A sealed box of at most 2.5 kg hangs on an outside wall by four brackets, one at each corner. They travel turned in behind it and are then turned out by 90°.

Datum is the M5 screw that holds the bracket to the box's flat back. Its pan head is 9.5 mm wide and 3.7 mm high and must not touch the wall. A peg on the back, 2.5 mm thick and 1.5 mm high, stands 6.25 mm sideways and 6.25 mm along from the screw, as the stop for both positions. The box's edge lies 18 mm beyond the screw, and a 6 mm wall screw must be driven past it from the front. Turned out, the upper brackets point up and the lower ones down. Under the box, plug connectors reach 29 mm below the edge at the left bracket, and a cable gland 16 mm at the right one. Their centre lines lie 6.5 mm and 8 mm inward of the bracket's screw, and they are 17.4 mm and 18 mm wide.

You have 29 mm beyond the edge and 20 mm behind the box. Worst case, one bracket bears all 25 N along the wall and 6 N away from it. Yearly need: 80,000.

The bracket is stamped from 1.5 mm steel, 16 mm wide, and zinc plated for outdoors.

A crank of 4.5 mm brings its wall face 6 mm behind the box. The M5 head reaches 1.5 + 3.7 = 5.2 mm, so it stays 0.8 mm off the wall. The bends have an inside radius of 1.5 mm, one thickness.

The wall hole is 6.6 mm wide and 30 mm from the box's screw. That puts it 12 mm beyond the box's edge, where a screwdriver passes at the two upper brackets.

At the two lower ones, pointing down, it wouldn't: the connectors and the gland reach 2.2 mm and 1 mm past the middle of the wall hole. So the box's designer is asked to put the two lower pegs 6.25 mm inward of their screws and 6.25 mm below them. Those brackets then travel pointing up and turn out sideways instead of down, where the hole is also 12 mm beyond the edge and the way is free. The same bracket serves all four corners. The upper two carry the weight, as a load down the wall would turn a lower one back off its peg.

The short end stops 5 mm behind the screw. The peg's near side is also 5 mm away in both directions, so the same straight heel meets it at both ends of the turn.

At the hole for the box's screw 10.5 mm of width is left. The stress there is (25 × 4.5 + 6 × 30) / (10.5 × 1.5² / 6) = 74 MPa, about half the steel's lowest yield.

The model, in build123d:

```python
"""Wall bracket. Turned out, its hole stands 12 beyond the box's edge; the crank keeps the box's screw off the wall."""

from build123d import *

DRAFT = 0.5
BRACKET_PATH, BRACKET_W, BRACKET_T, BRACKET_R = [(-5, 0.75), (8.5, 0.75), (13, 5.25), (38, 5.25)], 16, 1.5, 1.5
BRACKET_HOLES = {0: 5.5, 30: 6.6}  # x: diameter, for the box's screw and the wall's
CUT = Mode.SUBTRACT


def pad(x0, y0, x1, y1, z0, z1, mode=Mode.ADD, r=0, draft=DRAFT, plane=Plane.XY):
    """A rectangular rib or pocket that narrows from z0 to z1."""
    with BuildSketch(plane.offset(z0)) as outline:
        with Locations(((x0 + x1) / 2, (y0 + y1) / 2)):
            Rectangle(abs(x1 - x0), abs(y1 - y0))
        if r:
            fillet(outline.vertices(), r)
    return extrude(outline.sketch, z1 - z0, taper=draft, mode=mode)


def post(places, d, z0, z1, mode=Mode.ADD, draft=DRAFT, plane=Plane.XY):
    """Round bosses or cored holes that narrow from z0 to z1."""
    with BuildSketch(plane.offset(z0)) as outline:
        with Locations(*places):
            Circle(d / 2)
    return extrude(outline.sketch, z1 - z0, taper=draft, mode=mode)


def bore(places, d, z0, z1, plane=Plane.XY):
    post(places, d, z0, z1, CUT, 0, plane)


def bend_radii(path, r):
    return r if isinstance(r, list) else [r] * (len(path) - 2)


def strip(path, t, r, z0, z1, plane=Plane.XY):
    """Strip of thickness t, bent along its centre line with inside radius r, or one for each bend."""
    with BuildSketch(plane.offset(z0)) as section:
        with BuildLine():
            FilletPolyline(*path, radius=[inside + t / 2 for inside in bend_radii(path, r)])
        trace(line_width=t)
    extrude(section.sketch, z1 - z0, dir=plane.z_dir)


with BuildPart() as bracket:
    strip(BRACKET_PATH, BRACKET_T, BRACKET_T, -BRACKET_W / 2, BRACKET_W / 2, Plane.XZ)
    pad(BRACKET_PATH[0][0], -BRACKET_W / 2, BRACKET_PATH[-1][0], BRACKET_W / 2, 0, 10, Mode.INTERSECT, r=BRACKET_R, draft=0)
    for x, d in BRACKET_HOLES.items():
        bore([(x, 0)], d, 0, 10)

result = bracket.part
```
